The underside of a pool robot's battery has bare metal strips at up to 8.4 V. They must not touch anything conductive, and drops of water or stray metal must not bridge them. Please design the barrier under them.

Polar datum: the motor's axis, with zero degrees at the middle of the pack. Nine cells, 18.4 mm across, stand on a 40 mm radius, 29 degrees apart, the last at ±116 degrees. The strips under them are 0.2 mm thick, reach from 34.7 to 43.5 mm radius, and end at ±123 degrees. The pack stands on nine radial ribs, one below each cell, 2 mm wide and 14 mm long; their height will follow your part.

The motor's seat ends at 28.7 mm radius and the housing's wall begins at 53.3 mm. Two board posts stand in the way from ±126.6 degrees on. A hard landing presses the pack down with about 12 N. The cells may reach 54 °C. 30,000 a year.

A flat barrier is all that is needed, so I use self-adhesive PET film, cut on a steel-rule die. It insulates, takes up hardly any water and is at ease at 54 °C. Stuck to the strips, it goes into the housing with the pack and cannot slip.

The film is one arc, from 30.5 to 49.5 mm radius. That covers the cells' full width, 30.8 to 49.2 mm, so it shields the cans' inner and outer edges as well as the strips. It still clears the motor's seat by 1.8 mm and the wall by 3.8 mm.

It ends at ±126 degrees, 3 degrees or about 2 mm past the strips, and just short of the board posts. The cans of the two end cells reach about 2.2 mm further than the film. Only their own sleeves cover the edge there, so make sure that these are whole before the film goes on. One piece also closes the gap between neighbouring strips, where a drop would otherwise bridge them.

The thickness is 0.5 mm, more than twice the strips' own edge. The nine ribs squeeze it only where a strip lies behind it, on about 7 mm of their length, and 12 N over some 120 mm² is only 0.1 MPa.

CAD program (OpenSCAD, mm):

```openscad
// Pack insulator. Stuck over the pack's lower strips.
//
// Origin on the motor's axis; the middle of the pack, zero degrees in the brief, lies at 90 degrees (+Y) here.

$fn = 180;

INSULATOR_T = 0.5;
CELL_R = 40;
CELL_STEP = 29;
CELLS = 9;

CELL_ANGLES = [for (k = [0 : CELLS - 1]) 90 + (k - floor(CELLS / 2)) * CELL_STEP];

module sector(r0, r1, a0, a1, h) {
    rotate([0, 0, a0])
        rotate_extrude(angle = a1 - a0)
            translate([r0, 0])
                square([r1 - r0, h]);
}

sector(CELL_R - 9.5, CELL_R + 9.5, CELL_ANGLES[0] - 10, CELL_ANGLES[CELLS - 1] + 10, INSULATOR_T);
```
